Design the endless track for one side of a 300 kg skid-steer carrier. All positions are from the sprocket's axis, forward and up.

- Sprocket: 97 mm rim radius, 18 gaps, each 25 mm wide across the track, 21 mm deep and 20 mm long at the rim.
- Road wheels: 60 mm radius, at 179, 369, 559 and 749 forward, 37 down.
- Idler: 60 mm radius, at 824 forward, 95 up; adjustable 5 mm back and 10 mm forward, along a line that rises 30° toward the front.
- Top roller: 45 mm radius, at 357 forward, 127 up.
- Wheels and roller have a central groove 25 mm wide and at least 14 mm deep.
- Pull: up to 3 kN.
- The hull's floor is 65 mm below the axis and needs 45 mm of ground clearance.
- Fixed parts beside the band begin 58 mm inboard of the track's middle.
- Concrete, mud, kerbs and pivot turns.
- 120 a year.

Drive and guidance must share the central groove, so one row of lugs does both. There are 64, which gives the 35 mm pitch of the sprocket's 18 gaps at the cord's radius. Each is 12 mm high and about 22 mm wide at its root, so it has 1.5 mm a side in the groove and stays 2 mm off the wheels' groove floor.

Natural rubber is cured round an endless cord ply, 94 mm wide and 1 mm thick, in the middle of a 7 mm band. The cord takes the 3 kN and fixes the length; rubber alone would stretch out of pitch. Eight pins on each edge centre the cord in the mould and leave small holes.

The band is 100 mm wide. Outside it stand 55 tapered bars, 4 mm high, each with four 7 mm blocks. Band and tread raise the rim 18 mm, which gives 50 mm of clearance. Lugs, bars and blocks are all tapered so that the mould releases them. A low rib lies between each two bars.

The model, in build123d:

```python
"""Track. One endless moulding, cured round its cord.

X runs aft and Y up, with the sprocket's axis at (389, 115); Z = 0 is the track's middle.
"""

import math
from build123d import *

SIDES = {-1: "right", 1: "left"}
sprocket_at, sprocket_r = (389, 115), 97
wheel_r, wheel_z, wheel_pitch, first_wheel_y = 60, 78, 190, 210
road_wheels_at = [(first_wheel_y - k * wheel_pitch, wheel_z) for k in range(4)]
idler_at = (-435, 210)
roller_at, roller_r = (32, 242), 45
track_w = 100
band_t = 7
cord_w, cord_t = 94, 1  # 78 turns of aramid cord in the middle of the band: 45 kN, and 0.2 % of stretch at the full pull of 3 kN
cord_pins, cord_pin_d = 8, 1.5  # pins in the mould centre the cord, and leave their marks in both edges
tread_count, tread_start = 55, 20
bar_foot, bar_top, bar_h = 26, 18, 4
ridge_w, ridge_h = 5, 1.2  # a low rib between each two bars
cleat_count, cleat_w, cleat_pitch, cleat_h, cleat_taper = 4, 21, 26, 7, 20
lug_count, lug_l, lug_w, lug_h, lug_taper = 64, 18, 23, 12, 14  # one central row of drive lugs
sprocket_turn = 7


def rounded(points):
    """A polygon; a third number rounds that corner."""
    with BuildSketch() as sketch:
        with BuildLine():
            Polyline(*[p[:2] for p in points], close=True)
        make_face()
        for x, y, r in (p for p in points if len(p) > 2):
            fillet(sketch.vertices().sort_by_distance((x, y, 0))[0], r)
    return sketch.sketch


def wrap(rounds):
    """The arcs and straights of a band drawn anticlockwise round these (centre, radius)."""
    rounds = [(Vector(*c), r) for c, r in rounds]
    pairs = list(zip(rounds, [*rounds[1:], rounds[0]]))
    normals = [(b - a).normalized().rotate(Axis.Z, -math.degrees(math.acos((ra - rb) / (b - a).length))) for (a, ra), (b, rb) in pairs]
    edges = []
    for k, ((a, ra), (b, rb)) in enumerate(pairs):
        on, off = normals[k - 1], normals[k]
        edges += [Edge.make_three_point_arc(a + on * ra, a + (on + off).normalized() * ra, a + off * ra), Edge.make_line(a + off * ra, b + off * rb)]
    return edges


def track_rounds(depth):
    """What the track runs round, at this depth in its band."""
    return [(c, r + depth) for c, r in ((sprocket_at, sprocket_r), (roller_at, roller_r), (idler_at, wheel_r), (road_wheels_at[-1], wheel_r))]


def along_track(count, start, depth):
    """Places at an even pitch on the cord line, moved to this depth in the band; Z points outward."""
    edges, spots = wrap(track_rounds(band_t / 2)), []
    length = sum(e.length for e in edges)
    for k in range(count):
        run = (start + k * length / count) % length
        for edge in edges:
            if run <= edge.length:
                break
            run -= edge.length
        way = edge.tangent_at(run / edge.length)
        normal = Vector(way.Y, -way.X)
        spots.append(Plane(edge.position_at(run / edge.length) + normal * (depth - band_t / 2), x_dir=way, z_dir=normal).location)
    return spots


def track_layer(low, high):
    """The loop between two depths in the band."""
    with BuildSketch() as layer:
        add(Face(Wire(wrap(track_rounds(high)))))
        add(Face(Wire(wrap(track_rounds(low)))), mode=Mode.SUBTRACT)
    return layer.sketch


def make_track_cord():
    """The tension member, wound endless; its turns are drawn as one ply"""
    with BuildPart() as cord:
        extrude(track_layer((band_t - cord_t) / 2, (band_t + cord_t) / 2), cord_w / 2, both=True)
    return cord.part


cord = make_track_cord()
with BuildPart() as cleat:
    with BuildSketch(Plane.XY.offset(bar_h)):
        Rectangle(bar_top, cleat_w)
    extrude(amount=cleat_h, taper=cleat_taper)
with BuildPart() as tread:
    extrude(Plane.XZ * rounded([(-bar_foot / 2, -band_t / 2), (bar_foot / 2, -band_t / 2), (bar_top / 2, bar_h), (-bar_top / 2, bar_h)]), track_w / 2, both=True)
    with GridLocations(0, cleat_pitch, 1, cleat_count):
        add(cleat.part)
with BuildPart() as ridge:
    extrude(Plane.XZ * rounded([(-ridge_w / 2 - 1, -1), (ridge_w / 2 + 1, -1), (ridge_w / 2 - 1, ridge_h), (1 - ridge_w / 2, ridge_h)]), track_w / 2, both=True)
with BuildPart() as lug:
    with BuildSketch(Plane.XY.offset(2)):
        Rectangle(lug_l, lug_w)
    extrude(amount=-lug_h - 2, taper=lug_taper)
with BuildPart() as track:
    extrude(track_layer(0, band_t), track_w / 2, both=True)
    half_pitches = along_track(2 * tread_count, tread_start, band_t)
    with Locations(*half_pitches[::2]):
        add(tread.part)
    with Locations(*half_pitches[1::2]):
        add(ridge.part)
    with Locations(*along_track(lug_count, math.radians(sprocket_turn) * (sprocket_r + band_t / 2), 0)):
        add(lug.part)
    add(cord, mode=Mode.SUBTRACT)
    with Locations(*[Pos(spot.position) for spot in along_track(cord_pins, 0, band_t / 2)]), Locations(*[(0, 0, s * track_w / 2) for s in SIDES]):
        Cylinder(cord_pin_d / 2, track_w - cord_w, mode=Mode.SUBTRACT)

result = track.part
```
